A motor shaft ends in a 16 mm bore, 23 mm deep, with a 5 mm cross hole 9 mm behind its end face. This part fits there and drives three planets with 48 teeth of module 2, profile shift −0.4, at 60 mm centres; they lie 10.9 to 30.9 mm in front of that face. A carrier turns 32 mm in front of it. The torque is 23.9 N·m, doubled for some seconds at starting, and when power fails a brake on the motor shaft puts 46 N·m on it instead, in either direction. Speed is 2,000 rpm, in oil. At assembly the teeth must find their planets unseen. Yearly need: 200.

With 60 mm centres and 48-tooth planets, the pinion has 12 teeth. So few would be undercut at standard proportions, so the profile is shifted by +0.4, which matches the planets' −0.4. The teeth are 22 mm long and cover the planets at both ends, stopping 1 mm before the carrier. A 1.5 mm chamfer at their tip leads them in.

The shank is pressed 20 mm into the motor shaft with 0.04 mm of interference, and a 5 mm pin crosses both. At that hole, the weakest section, 47.8 N·m gives about 84 MPa. A 20 mm neck, just under the tooth roots, gives the hob room to run out.

Small teeth at 2,000 rpm need hard flanks on a tough core, hence 16MnCr5, hobbed and case-hardened.

The model, in build123d:

```python
"""First sun. Z runs along the axis toward the motor, whose shaft has its end face at z = 56."""

import math
from build123d import *

def polar(radius, angle):
    return radius * math.cos(math.radians(angle)), radius * math.sin(math.radians(angle))


PRESS = 0.04
PRESSURE_ANGLE = 20
MODULE = 2
SHIFT = 0.4
BACKLASH = 0.08
SUN1_TEETH = 12
SUN2_TEETH = 18
SUN1_TIP, SUN2_TIP = (MODULE * (z + 2 + 2 * SHIFT) for z in (SUN1_TEETH, SUN2_TEETH))
SUN_LEAD = 1.5
CARRIER1_FACE = 24
SUN1_FROM, SUN1_TO, SUN1_SHANK, SUN1_SHANK_L, CROSS_PIN_D, CROSS_PIN_AT = CARRIER1_FACE + 1, CARRIER1_FACE + 23, 16, 20, 5, 65
SHAFT_FRONT = 56
SUN1_SECTION = [(0, SUN1_FROM), (SUN1_TIP, SUN1_FROM, SUN_LEAD), (SUN1_TIP, SUN1_TO), (20, SUN1_TO), (20, SHAFT_FRONT), (SUN1_SHANK + PRESS, SHAFT_FRONT), (SUN1_SHANK + PRESS, SHAFT_FRONT + SUN1_SHANK_L, 1), (0, SHAFT_FRONT + SUN1_SHANK_L)]
DOWN = (Align.CENTER, Align.CENTER, Align.MAX)


def chamfered(section):
    """The (radius, z) points of a half section, whose corners are (diameter, z) or (diameter, z, chamfer)."""
    corners, points = [Vector(c[0] / 2, c[1]) for c in section], []
    for k, corner in enumerate(corners):
        if len(section[k]) == 2:
            points.append(corner)
        else:
            points += [corner + (other - corner).normalized() * section[k][2] for other in (corners[k - 1], corners[(k + 1) % len(corners)])]
    return [(p.X, p.Y) for p in points]


def half_section(section):
    with BuildSketch(Plane.XZ) as sketch:
        Polygon(*chamfered(section), align=None)
    return sketch.sketch


def flank(module, teeth, shift, backlash, radius, pressure):
    """Half the angle that an involute tooth spans at that radius."""
    alpha = math.radians(pressure)
    roll = math.acos(min(module * teeth / 2 * math.cos(alpha) / radius, 1))
    return math.degrees((math.pi / 2 + 2 * shift * math.tan(alpha) - backlash / module) / teeth + math.tan(alpha) - alpha - math.tan(roll) + roll)


def gear(module, teeth, shift, backlash, root=None, tip=None, z=0, pressure=PRESSURE_ANGLE):
    """An involute gear with a tooth on +X; with a negative backlash, the hole of an internal gear."""
    root = root / 2 if root else module * (teeth / 2 + shift - 1.25)
    tip = tip / 2 if tip else module * (teeth / 2 + shift + 1)
    foot = max(root, module * teeth / 2 * math.cos(math.radians(pressure)))
    radii = [foot, (foot + tip) / 2, tip] if teeth > 40 else [foot + (tip - foot) * k for k in (0, 0.12, 0.33, 0.65, 1)]
    side = [(r, flank(module, teeth, shift, backlash, r, pressure)) for r in radii]
    step = 360 / teeth
    with BuildLine() as tooth:
        for sign in (-1, 1):
            points = [polar(r, sign * a) for r, a in side]
            for k in range(0, len(points) - 1, 2):
                ThreePointArc(*points[k:k + 3])
            if foot > root:
                Line(polar(root, sign * side[0][1]), points[0])
        ThreePointArc(polar(tip, -side[-1][1]), (tip, 0), polar(tip, side[-1][1]))
        ThreePointArc(polar(root, side[0][1]), polar(root, step / 2), polar(root, step - side[0][1]))
    edges = [edge.rotate(Axis.Z, k * step) for k in range(teeth) for edge in tooth.edges()]
    return Face(Wire(edges)).translate((0, 0, z))


def tooth_gaps(module, teeth, shift, backlash, z):
    """What the hob takes from a blank."""
    tip = module * (teeth + 2 + 2 * shift)
    rim = Wire.make_circle(tip / 2 + 1, Plane.XY.offset(z))
    return Face(rim, [gear(module, teeth, shift, backlash, tip=tip + 0.2, z=z).outer_wire()])


def drill(diameter, depth):
    Cylinder(diameter / 2, depth, align=DOWN, mode=Mode.SUBTRACT)


def radial(angle, radius, z):
    """The plane on the side of a round piece, looking outward, with its x along the axis."""
    return Plane((*polar(radius, angle), z), x_dir=(0, 0, 1), z_dir=(*polar(1, angle), 0))


with BuildPart() as sun:
    revolve(half_section(SUN1_SECTION), Axis.Z)
    with Locations(radial(0, SUN1_SHANK, CROSS_PIN_AT)):
        drill(CROSS_PIN_D, 2 * SUN1_SHANK)
    extrude(tooth_gaps(MODULE, SUN1_TEETH, SHIFT, BACKLASH, SUN1_FROM), SUN1_TO - SUN1_FROM, dir=(0, 0, 1), mode=Mode.SUBTRACT)

result = sun.part
```
